Each shoulder strap of a wearable robot ends on a 2 mm back plate, and this piece clamps it there. The padded strap is 58 mm wide and 5 mm thick, and has two 4.5 mm holes 42 mm apart across its width, 18 mm from its end. Behind them the plate carries M4 nuts. If a therapist pulls the robot back with 500 N, each of the two straps may see 250 N. The wearer's back is on this side, with only a foam pad between, so nothing may stand proud. Straps are replaced when worn, with an ordinary key. The yearly need is 200.

Two screw heads alone would hold the fabric at two small spots; a bar under them spreads the grip over nearly the whole width. It is 56 mm long, 1 mm short of the strap's edge at each end, and 14 mm wide.

Taken at its worst, the full 250 N tries to lift the bar between its screws. Spread over the 42 mm span that makes 250 × 42 / 8 = 1.3 N m, and 14 × 3 mm of 6061 takes it with about 60 MPa.

The thickness also comes from the screws. An M4 countersink is 2.2 mm deep, so 3 mm lets the heads lie flush and leaves metal under them. Corners of 4 mm radius keep the bar's ends from digging into fabric or foam. They round it only in plan, and the strap bends up toward the wearer 1 mm beyond one of the long edges: left square from the laser, that edge would cut into the fabric under load. So all outer edges, on both faces, are rounded to 0.5 mm before the bar is anodised. The blank is cut by laser, countersunk, rounded at its edges and anodised; there is no bend, and two screws free the end of a worn strap.

CAD program (CadQuery, mm):

```python
"""Shoulder bar. The origin is its middle, on the face that presses on the strap: X along the strap, Z toward the wearer."""

import cadquery as cq

METRIC = {3: (0.5, 3.4, 5.5, 2.5), 4: (0.7, 4.5, 7, 3), 5: (0.8, 5.5, 8.5, 4), 6: (1, 6.6, 10, 5), 8: (1.25, 9, 13, 6), 10: (1.5, 11, 16, 8)}
SHOULDER_SCREWS = [(18, -21), (18, 21)]  # X from the strap's end; the bar takes only Y, and has its holes at X = 0
SHOULDER_BAR = (14, 56, 3)


def sunk(part, spots, size):
    """Clearance holes for ISO 10642 heads."""
    top = part.faces(">Z").workplane(origin=(0, 0, 0))
    return top.pushPoints(spots).cskHole(METRIC[size][1], 2.24 * size, 90)


size = SHOULDER_BAR
screws = SHOULDER_SCREWS

bar = (
    cq.Workplane("XY")
    .box(*size, centered=(True, True, False))
    .edges("|Z")
    .fillet(4)
    .faces("<Z or >Z")
    .edges()
    .fillet(0.5)  # the loaded strap bends up over a long edge
)
bar = sunk(bar, [(0, y) for _, y in screws], 4)

result = bar
```
